A relief valve in a hand pump holds a small ball on its seat with a stiff spring. This piece stands between the two and keeps them in line. Distances run from the seated ball's centre towards the spring.

- Ball: 3 mm, on a 2 mm hole at the bottom of a drilled 10 mm bore.
- The valve opens at 50 MPa, which is 157 N on the ball, and the ball lifts up to 1.4 mm.
- Drain: a 4 mm hole crosses the bore from 3.3 to 7.3 mm. Spilled oil must reach it freely.
- Spring: 9.5 mm outside, 1.8 mm wire, 14 mm long as fitted. Its near end should sit about 9 mm from the datum.
- Oil behind the piece must be able to escape as it moves.
- Yearly need: 2,000.

The spring is three times as wide as the ball, so the piece needs a flange for one and a centred seat for the other.

A drilled dimple, 3.5 mm across, holds the ball on the axis. Behind it a 5.5 mm stem runs 6.5 mm to the flange. In the 10 mm bore this leaves 2.25 mm all round for oil to reach the drain, and the flange stands at the drain's far edge.

The flange is 9.5 mm across, so it keeps the piece upright in the bore, and its 0.25 mm gap lets oil out from behind. It is 2 mm thick. A 4 mm spigot of the same 5.5 mm enters the spring, which is 5.9 mm inside, and centres it.

The load is only 157 N, so free-cutting steel turned from bar will do. It needs no coating in oil.

The model, in FreeCAD:

```python
"""Ball guide. Centres the relief spring on its ball.

z = 0 is the face towards the ball, 0.7 mm from the seated ball's centre; z runs towards the spring.
"""

from math import radians, tan
import FreeCAD as App
import Part
from FreeCAD import Vector

RELIEF_SPRING = (9.5, 1.8, 14)
GUIDE_D = 9.5
GUIDE_T = 8.5
POINT = 1 / tan(radians(59))  # a drill's point, per mm of radius

GUIDE_DIMPLE = 3.5

stem = RELIEF_SPRING[0] - 2 * RELIEF_SPRING[1] - 0.4
guide = Part.makeCylinder(stem / 2, GUIDE_T + 4)
top_edges = [e for e in guide.Edges if e.CenterOfMass.z > GUIDE_T + 3.9]
guide = guide.makeChamfer(0.5, top_edges)
flange = Part.makeCylinder(GUIDE_D / 2, 2, Vector(0, 0, GUIDE_T - 2))
dimple = Part.makeCone(GUIDE_DIMPLE / 2, 0, POINT * GUIDE_DIMPLE / 2)
guide = guide.fuse(flange).cut(dimple).removeSplitter()

result = guide
Part.show(result)
```
